This plate ties the stand of a welding robot to a concrete floor. A square steel tube, 250 mm outside with 8 mm walls, is welded upright on its centre. Four 10 mm thick gussets, one in the middle of each tube face, reach 210 mm from the centre and are welded down too.

The robot tips the stand with 2 kN m in any direction and, in a crash, twists it with 2 kN m. Its tool is 1.4 m out, so tilt matters more than strength. Four M20 anchors hold the plate; an installer drills for them with the stand in place. Keep within 500 × 500 mm. The hall is dry but dusty. We need 1,000 a year.

Tilt at the floor is multiplied at the tool, so I want widely spaced anchors and a thick plate. The plate is 440 mm square in S235, which welds readily to the tube, with 22 mm anchor holes on a 370 mm square. Each hole centre is 60 mm outside the planes of the tube faces, which leaves room for a drill.

Tipped over a corner, the stand pulls one anchor with 2,000/0.523 = 3.8 kN. The corner then bends over about 92 mm from the tube: 6 × 3,800 × 92/(282 × 20²) = 19 MPa. Stress would allow a thinner plate, but at 10 mm the corner would bend eight times as far. I keep 20 mm.

The outline, with R20 corners, and a 160 mm centre hole are laser cut. The anchor holes are drilled. The plate is painted with the welded stand.

The part in build123d (millimetres):

```python
"""Floor plate."""

from collections import namedtuple
from math import asin, atan2, copysign, cos, degrees, pi, radians, sin, tan
from build123d import *

CENTRE = ((0, 0),)
LEAD_IN = 0.5
Cut = namedtuple("Cut", "name kind axis start end size at more", defaults=(CENTRE, 0))


def point(axis, w, u=0, v=0):
    return Vector(*{"X": (w, u, v), "Y": (u, w, v), "Z": (u, v, w)}[axis])


def level(axis, w):
    return {"X": Plane.YZ.offset(w), "Y": Plane.XZ.offset(-w), "Z": Plane.XY.offset(w)}[axis]


def circle_of(pcd, count, first=0, about=(0, 0), without=()):
    turns = [radians(first + 360 * k / count) for k in range(count) if k not in without]
    return tuple((about[0] + pcd / 2 * cos(t), about[1] + pcd / 2 * sin(t)) for t in turns)


def grid(us, vs):
    return tuple((u, v) for u in us for v in vs)


def shifted(points, du, dv):
    return tuple((p[0] + du, p[1] + dv, *p[2:]) for p in points)


def rect(u0, v0, u1, v1, r=0):
    return ((u0, v0, r), (u1, v0, r), (u1, v1, r), (u0, v1, r))


def square(side, r=0, about=(0, 0)):
    return shifted(rect(-side / 2, -side / 2, side / 2, side / 2, r), *about)


def outline(corners, inset=0):
    """A sketch through (u, v, corner radius), drawn in all round by inset."""
    spots = [Vector(c[0], c[1]) for c in corners]
    hand = copysign(1, sum(a.cross(b).Z for a, b in zip(spots, spots[1:] + spots[:1])))
    bends = []
    for k, (p, corner) in enumerate(zip(spots, corners)):
        a, b = (p - spots[k - 1]).normalized(), (spots[(k + 1) % len(spots)] - p).normalized()
        turn = atan2(a.cross(b).Z, a.dot(b))
        p += Vector(-a.Y - b.Y, a.X + b.X) * (hand * inset / (1 + a.dot(b)))
        r = max(corner[2] - inset * copysign(1, turn * hand), 1) if len(corner) > 2 and corner[2] else 0
        run = r * tan(abs(turn) / 2)
        bends.append((p - a * run, p + (b - a).normalized() * (r / cos(turn / 2) - r), p + b * run) if r else (p,))
    edges = []
    for k, bend in enumerate(bends):
        following = (k + 1) % len(bends)
        if (bends[following][0] - bend[-1]).dot(spots[following] - spots[k]) <= 0:
            raise ValueError(f"the radii at {corners[k]} and {corners[following]} run into each other")
        edges += [Edge.make_three_point_arc(*bend)] if len(bend) > 1 else []
        edges.append(Edge.make_line(bend[-1], bends[following][0]))
    return Face(Wire(edges))


def prism(corners, axis, start, end, inset=0):
    return Solid.extrude(level(axis, start) * outline(corners, inset), point(axis, end - start))


def revolved(profile, axis="Z", at=(0, 0)):
    """A body of revolution through (radius, level, corner radius)."""
    origin, along, across = point(axis, 0, *at), point(axis, 1), point(axis, 0, -1, 0)
    return Solid.revolve(Plane(origin, across, across.cross(along)) * outline(profile), 360, Axis(origin, along))


def rod(d, axis, start, end, at=(0, 0), end_d=None):
    plane = Plane(point(axis, start, *at), z_dir=point(axis, end - start))
    return Solid.make_cone(d / 2, end_d / 2, abs(end - start), plane) if end_d else Solid.make_cylinder(d / 2, abs(end - start), plane)


def machine(cuts):
    """Cuts faces, pockets, spigots, bores, seats and holes in the part that is being built.
    more: the cored size of a bore or seat, the size cleared round a spigot, the pitch of a thread."""
    tools = []
    for cut in cuts:
        lead = cut.start + copysign(LEAD_IN, cut.end - cut.start)
        if cut.kind in ("face", "channel", "pocket", "slit"):
            tools += [prism(shifted(cut.size, *p), cut.axis, cut.start, cut.end) for p in cut.at]
        elif cut.kind == "spigot":
            r, out = cut.size / 2, cut.more / 2
            tools += [revolved(((r - LEAD_IN, cut.start), (r, lead), (r, cut.end), (out, cut.end), (out, cut.start)), cut.axis, p) for p in cut.at]
        elif cut.kind == "seat":
            r = cut.size / 2
            tools += [revolved(((0, cut.start), (r + LEAD_IN, cut.start), (r, lead), (r, cut.end), (0, cut.end)), cut.axis, p) for p in cut.at]
        elif cut.kind == "slot":  # from the first place to the second
            a, b = (Vector(*p) for p in cut.at)
            half = (b - a).normalized().rotate(Axis.Z, 90) * cut.size / 2
            flanks = prism([(p.X, p.Y) for p in (a - half, b - half, b + half, a + half)], cut.axis, cut.start, cut.end)
            tools.append(flanks + [rod(cut.size, cut.axis, cut.start, cut.end, p) for p in cut.at])
        elif cut.kind == "grooves":
            toothed = Solid.extrude(level(cut.axis, cut.start) * pulley_outline(len(cut.at)), point(cut.axis, cut.end - cut.start))
            tools.append(rod(2 * tip_radius(len(cut.at)) + 2, cut.axis, cut.start, cut.end) - toothed)
        else:
            tools += [rod(cut.size, cut.axis, cut.start, cut.end, p) for p in cut.at]
    if tools:
        add(tools, mode=Mode.SUBTRACT)


def blank(corners, *holes):
    """A sheet's outline with holes, each (diameter, places)."""
    with BuildSketch() as flat:
        add(outline(corners))
        for d, places in holes:
            with Locations(*places):
                Circle(d / 2, mode=Mode.SUBTRACT)
    return flat.sketch.face()


BELT_PITCH = 3
BELT_CORD = 0.38
GROOVE_D, GROOVE_ENTRY = 2, 0.3  # HTD 3M: a round groove 1.3 deep for a tooth of 1.2, with rounded entries


def pitch_radius(teeth):
    return teeth * BELT_PITCH / (2 * pi)


def tip_radius(teeth):
    return round(pitch_radius(teeth) - BELT_CORD, 2)


def pulley_teeth(teeth):
    """For each tooth, the centres of the groove before it, of its two rounded edges and of the groove after it."""
    r = tip_radius(teeth) - GROOVE_ENTRY
    edge, step = 2 * degrees(asin((GROOVE_D / 2 + GROOVE_ENTRY) / (2 * r))), 360 / teeth
    return [[Vector(*p) for p in row] for row in zip(*(circle_of(2 * r, teeth, first) for first in (0, edge, step - edge, step)))]


def pulley_outline(teeth):
    beside = lambda centre, direction, r=GROOVE_ENTRY: centre + direction.normalized() * r
    rows, edges = pulley_teeth(teeth), []
    for (before, a, b, groove), (_, following, *_) in zip(rows, rows[1:] + rows[:1]):
        arcs = [(beside(c, hollow - c), beside(c, (hollow - c).normalized() + c.normalized()), beside(c, c)) for c, hollow in ((a, before), (b, groove))]
        arcs.append((beside(a, a), (a + b).normalized() * tip_radius(teeth), beside(b, b)))
        arcs.append((beside(b, groove - b), beside(groove, -groove, GROOVE_D / 2), beside(following, groove - following)))
        edges += [Edge.make_three_point_arc(*arc) for arc in arcs]
    return Face(Wire.combine(edges)[0])


PLATE_T, FLOOR_SIDE = 20, 440
ANCHOR_HOLES = Cut("anchor holes", "drill", "Z", PLATE_T, 0, 22, grid((-185, 185), (-185, 185)))


def floor_plate_flat():
    return blank(square(FLOOR_SIDE, 20), (160, CENTRE))


with BuildPart() as floor_plate:
    extrude(floor_plate_flat(), PLATE_T)
    machine([ANCHOR_HOLES])

result = floor_plate.part
```
